A side arm joins a leg press to a multi-gym. Its lower tube must bolt to the side of the frame's floor rail and come off again for transport. Design the seat between the two.

Take the rail's axis as datum, and the arm's centre line along it. The rail is a 60 mm round tube. Two M10 bolts cross it horizontally, 70 mm to either side of the centre line, inside 17.2 mm tubes that end at the rail's surface. The arm's tube is a flat oval, 100 mm wide along the rail and 50 high, with its centre 5 mm above the rail's axis. Its end will be coped to suit your piece and welded on.

Cable forces press the arm against the rail with up to 930 N. Indoors, with sweat. 1,500 a year.

A shell that fits the rail spreads the 930 N and stops the arm from rocking. It is 3 mm S235, laser-cut and rolled to an inside radius of 30 mm, then powder coated with the arm.

The arc is 144°, centred on the side of the rail. The arm's top edge is 30 mm above the axis and meets the shell at about 65° from its middle. The shell runs on to 72°, which leaves about 4 mm for the weld.

The length is 174 mm. The bolts are 20 mm from the tube's sides, so a socket clears the weld, and 17 mm from the shell's ends. The 11 mm holes are drilled after rolling, which keeps their shape round. Their 140 mm pitch runs along the rail, where rolling doesn't stretch the sheet.

The part in FreeCAD (millimetres):

```python
"""Saddle."""

import math

import FreeCAD as App
import Part
from FreeCAD import Vector

THIN = 3
BOLT_HOLE = 11
RAIL_D = 60
SADDLE_L, SADDLE_ARC, SADDLE_PITCH = 174, 144, 140


def cross_holes(part, d, *places):
    """Holes along y through the part, at (x, z)."""
    return part.cut(
        [
            Part.makeCylinder(d / 2, 300, Vector(x, -150, z), Vector(0, 1, 0))
            for x, z in places
        ]
    )


r_in = RAIL_D / 2
r_out = r_in + THIN
c = math.cos(math.radians(SADDLE_ARC / 2))
s = math.sin(math.radians(SADDLE_ARC / 2))

x0 = -SADDLE_L / 2
in_top = Vector(x0, -r_in * c, r_in * s)
in_bottom = Vector(x0, -r_in * c, -r_in * s)
out_top = Vector(x0, -r_out * c, r_out * s)
out_bottom = Vector(x0, -r_out * c, -r_out * s)

profile = Part.Wire(
    [
        Part.Arc(in_top, Vector(x0, -r_in, 0), in_bottom).toShape(),
        Part.LineSegment(in_bottom, out_bottom).toShape(),
        Part.Arc(out_bottom, Vector(x0, -r_out, 0), out_top).toShape(),
        Part.LineSegment(out_top, in_top).toShape(),
    ]
)
saddle = Part.Face(profile).extrude(Vector(SADDLE_L, 0, 0))
saddle = cross_holes(saddle, BOLT_HOLE, (-SADDLE_PITCH / 2, 0), (SADDLE_PITCH / 2, 0))

result = saddle
Part.show(result)
```
